Three of these, end to end, form the seat that sets the straightness of a robot track's main guide rail. The rail is 45 mm wide with a 1 mm chamfer at its foot, and is held by M12 screws at 105 mm pitch that reach 19 mm below it; 54 screws are shared equally by the three. Roller blocks run along it, their bodies 86 mm wide and 9.5 mm above the rail's foot. The carriage's strikers, which meet the end buffers, straddle the rail and pass 8 mm above its foot. One block presses down with up to 32 kN or pulls up with 22 kN. Underneath is a welded steel beam with a flat top 110 mm wide. Near each end of the track a switch cam 530 mm long stands on this top, on one side of the rail, from 42 mm off the rail's middle outward. The rail must be located sideways as well as in height. Yearly need: 180.

Welding bends a bed by more than a rail can stand, so the accurate faces have to be cut afterwards. The pad is S355 flat bar, welded on and stress relieved, and then its seat, shoulder and holes are milled and tapped in one set-up with the other seats.

It is 1,888 mm long: 18 screw pitches less a 2 mm gap to its neighbour. At 70 mm wide it leaves 20 mm of the beam's flat on each side for the weld, but only 7 mm beside the two cams, which stand on the shoulder's side. A weld with 5 mm legs clears them by 2 mm.

The shoulder is 5 mm high and starts 22.5 mm from the middle, at the rail's side. Above the rail's chamfer it still bears on 4 mm, and the blocks clear it by 4.5 mm, the strikers by 3 mm.

The 30 mm thickness comes from the blind M12 holes. They have 22 mm of thread, and with run-out and drill point they end about 1.4 mm above the beam.

The part in build123d (millimetres):

```python
"""Master pad. Z = 0 is its underside, on the beam; the rail's foot stands at z = 30."""

import math
from build123d import *

CUT = Mode.SUBTRACT
UP = (0, 0, 1)
RIGHT = (1, 0, 0)
FAR = (0, 1, 0)
TAP_DRILL = {4: 3.3, 5: 4.2, 6: 5, 8: 6.8, 10: 8.5, 12: 10.2, 16: 14, 20: 17.5, 24: 21}
DEPTH, RUN_OUT = {5: 12, 6: 16, 8: 19, 10: 24, 12: 22, 16: 36}, 3.5  # of blind threads, and of the drilled hole beyond them
SEAM = 2


def row(count, pitch):
    """Evenly spaced places about zero."""
    return [(k - (count - 1) / 2) * pitch for k in range(count)]


RAIL_W = 45
RAIL_PITCH = 105
PAD_W, PAD_T, PAD_HOLES, SHOULDER = 70, 30, 18, 5  # three pads lie end to end, and are milled as one
PAD_PITCH = PAD_HOLES * RAIL_PITCH


def slab(x, y, z, mode=Mode.ADD):
    """A block between the given limits."""
    with Locations((sum(x) / 2, sum(y) / 2, sum(z) / 2)):
        Box(abs(x[1] - x[0]), abs(y[1] - y[0]), abs(z[1] - z[0]), mode=mode)


def about(size, middle=0):
    return middle - size / 2, middle + size / 2


def outline(corners):
    """A face through (u, v) or (u, v, corner radius)."""
    face = Face(Wire.make_polygon([c[:2] for c in corners]))
    for c in corners:
        if len(c) > 2:
            face = face.fillet_2d(c[2], [face.vertices().sort_by_distance((*c[:2], 0))[0]])
    return face


def spun(profile):
    """The solid that (radius, z) corners sweep about Z."""
    return Solid.revolve(Plane.XZ * outline(profile), 360, Axis.Z)


def facing(origin, way, x_dir=None):
    """A place whose Z points the given way."""
    return Plane(origin, x_dir or (FAR if way[0] else RIGHT), way).location


def drill_point(d, deep):
    """The profile of a drilled hole that ends in the drill's cone."""
    return [(0, 0), (d / 2, 0), (d / 2, -deep), (0, -deep - d / 2 / math.tan(math.radians(59)))]


def blind(points, way, d):
    """Blind holes, tapped M d, into a face that looks the given way."""
    hole = spun([(0, 0), (d / 2, 0), (d / 2, -DEPTH[d]), (TAP_DRILL[d] / 2, -DEPTH[d]), *drill_point(TAP_DRILL[d], DEPTH[d] + RUN_OUT)[2:]])
    add([facing(point, way) * hole for point in points], mode=CUT)


PAD_TAPS = [(x, 0, PAD_T) for x in row(PAD_HOLES, RAIL_PITCH)]


def make_rail_pad():
    """The pad without its shoulder. As it is, it serves under the track's second rail, which is set parallel to the main one."""
    with BuildPart() as pad:
        slab(about(PAD_PITCH - SEAM), about(PAD_W), (0, PAD_T))
        blind(PAD_TAPS, UP, 12)
    return pad.part


with BuildPart() as pad:
    add(make_rail_pad())
    slab(about(PAD_PITCH - SEAM), (RAIL_W / 2, PAD_W / 2), (PAD_T, PAD_T + SHOULDER))  # a size 45 rail is clamped against it while its screws are tightened

result = pad.part
```
